The drone winds its cargo case up against the belly, where four pins on the lid must find four sockets. Design the socket; 160 a year.

Zero is the underside of a cross bar, 30 mm wide, with a hole for an M6 screw on the socket's axis. The pin is 16 mm in diameter with a domed tip, and the socket itself must catch it up to 20 mm off the axis. Docked, its 58 mm flange stops at −36 and its tip at −11.

A bought lock, with an M10×1 nose and a 13.5 mm collar that seats 18.5 from the axis, enters from one side at −21.5. An M8×1 switch enters opposite, at −17.5. A nylon guide is bonded round the socket, flush with its mouth. When the cargo lies off centre, a pin lands on this guide, up to 60 mm inboard, and slides to the mouth.

Each socket sees 0.7 kN of push on landing and 0.6 kN of pull through the lock. Friction on the pin is about 0.3.

The socket must catch a pin that comes in off centre, then stand landing after landing. I turn it from 6061 and anodise it, because the pin rubs on the same surfaces every time.

The mouth is a funnel of 26 mm radius, 6 mm more than the error to be caught. It rises 7 mm over 17.5, a slope of 22°. Friction of 0.3 would hold a pin only up to 17°, so the pin slides in. The bore is 17 mm, half a millimetre clear all round, for small errors between the four sockets.

The rim is 58 mm across, to match the pin's flange, and has to take the landing push. Above it the body narrows to 40 mm, enough wall for the two side threads, and to 26 mm at the bar.

That push limits the funnel's rise. A rise of 9.5 mm would give a steeper slope, 28°, but where the rim joins the body, at 20 mm radius, it would leave only 0.65 mm of wall. The 0.7 kN acts 7.25 mm farther out and would bend this wall to about 570 MPa, leaving out the rim's own stiffness as a ring; 6061-T6 yields at about 275. The rise of 7 mm leaves 1.5 mm of wall and about 110 MPa. It also keeps 2.5 mm of metal between the funnel's upper edge and the lock's thread, which would touch at 9.5.

One M6 screw goes up through the bore. Its head sits at −4, clear of the pin's tip. A counterbore lets the lock's collar seat at 18.5.

CAD program (CadQuery, mm):

```python
"""Docking socket. Its funnel catches the case's pin from 20 mm off, and its rim lands on the pin's flange."""

import cadquery as cq

CLEAR = {3: 3.4, 4: 4.5, 5: 5.5, 6: 6.6, 8: 9}
DOCK_L = 36
DOCK_D = 58
DOCK_BODY = 40
DOCK_BORE = 17
DOCK_SEAT = 4
DOCK_FUNNEL = (26, 7)  # radius and depth; a deeper one thins the rim's root
DOCK_SOCKET = [
    (CLEAR[6] / 2, 0),
    (CLEAR[6] / 2, -DOCK_SEAT),
    (DOCK_BORE / 2, -DOCK_SEAT),
    (DOCK_BORE / 2, DOCK_FUNNEL[1] - DOCK_L),
    (DOCK_FUNNEL[0], -DOCK_L),
    (DOCK_D / 2 - 0.5, -DOCK_L),
    (DOCK_D / 2, 0.5 - DOCK_L),
    (DOCK_D / 2, 3 - DOCK_L),
    (DOCK_BODY / 2, 4 - DOCK_L),
    (DOCK_BODY / 2, -11),
    (13, -4),
    (13, -0.5),
    (12.5, 0),
]
LOCK_Z = -21.5
LOCK_THREAD = 10
LOCK_SEAT = 18.5
LOCK_COLLAR = 13.5
SWITCH_Z = -17.5
SWITCH_THREAD = 8

rim = DOCK_BODY / 2 + 1

lock = cq.Workplane("YZ", origin=(rim, 0, LOCK_Z))
lock_thread = lock.circle(LOCK_THREAD / 2).extrude(-DOCK_BODY / 2)
lock_collar = lock.circle((LOCK_COLLAR + 0.5) / 2).extrude(LOCK_SEAT - rim)
switch_thread = cq.Workplane("YZ", origin=(-rim, 0, SWITCH_Z)).circle(SWITCH_THREAD / 2).extrude(DOCK_BODY / 2)

result = (
    cq.Workplane("XZ")
    .polyline(DOCK_SOCKET)
    .close()
    .revolve(360, (0, 0, 0), (0, 1, 0))
    .cut(lock_thread)
    .cut(lock_collar)
    .cut(switch_thread)
)
```
